- Keeps an optional M10 x 1 shock absorber from turning in its stop block on an air cylinder. Until one is fitted, it carries no load.
- Datum: on the block's outer face; x away from the block, y across, z up from the line of the absorber.
- Block: 20 thick, 60 wide. Absorber thread right through it at y -7.2, z 0; M4 threads at y ±16.5, z 0, for screws 16 long.
- Stop bolt: M8 at y 6.3, z -0.5. A hex key must reach its end from outside.
- Room: the end cap's top is at z -7.5; payload plates pass at z 7.
- A cushion needle in the cap's top, at x 5.5, y -18.5, is set now and then with a screwdriver from above.
- Yearly need: 6,000.

The absorber has to be locked in a thread without room for a large nut. A second piece of the same thread does it: the plate has its own M10 x 1 hole, and two M4 screws draw it towards the block until both threads jam on the absorber.

That takes only a flat piece with holes, so it is sawn from 6061 bar, drilled and tapped. At 6 mm thick it holds six turns of the thread and leaves 10 mm of each M4 screw in the block.

It is 12 mm high, from z -6 to 6, which clears the cap by 1.5 mm and the payload by 1. At 43 mm wide it has 2.75 mm of metal outside each 4.5 mm screw hole. A 9 mm hole in line with the stop bolt lets the bolt and its key through.

The plate overhangs the cushion needle. I accept that: without an absorber it comes off with its two screws, and the stop bolt stays as set. With an absorber fitted, two screws are not enough: the plate is threaded on it and, 1.5 mm above the cap, has no room to be spun off. The plate then stays on: with the air off and the table away, the block's four jaw screws are slackened and the whole stop unit is slid 10 mm inwards along the barrel, which bares the needle. Before the table runs again, the unit must be pushed back against the cap and its jaw screws tightened to 3.5 N m; absorber and stop bolt stay as set.

The part in CadQuery (millimetres):

```python
"""Lock plate."""

import cadquery as cq

BOLT_Y = 6.3
BOLT_Z = 46.5
ABSORBER_Y = -7.2  # M10 x 1 for a shock absorber
LOCK_T, LOCK_W, LOCK_H, LOCK_SCREW_Y, LOCK_Z = 6, 43, 12, 16.5, 47
SIDES = (1, -1)

plate = (
    cq.Workplane("YZ")
    .rect(LOCK_W, LOCK_H)
    .extrude(LOCK_T)
    .faces(">X")
    .workplane(origin=(0, 0, 0))
    # shock absorber
    .pushPoints([(ABSORBER_Y, 0)])
    .hole(10)
    # way for the stop bolt
    .pushPoints([(BOLT_Y, BOLT_Z - LOCK_Z)])
    .hole(9)
    # lock screws
    .pushPoints([(side * LOCK_SCREW_Y, 0) for side in SIDES])
    .hole(4.5)
)

result = plate
```
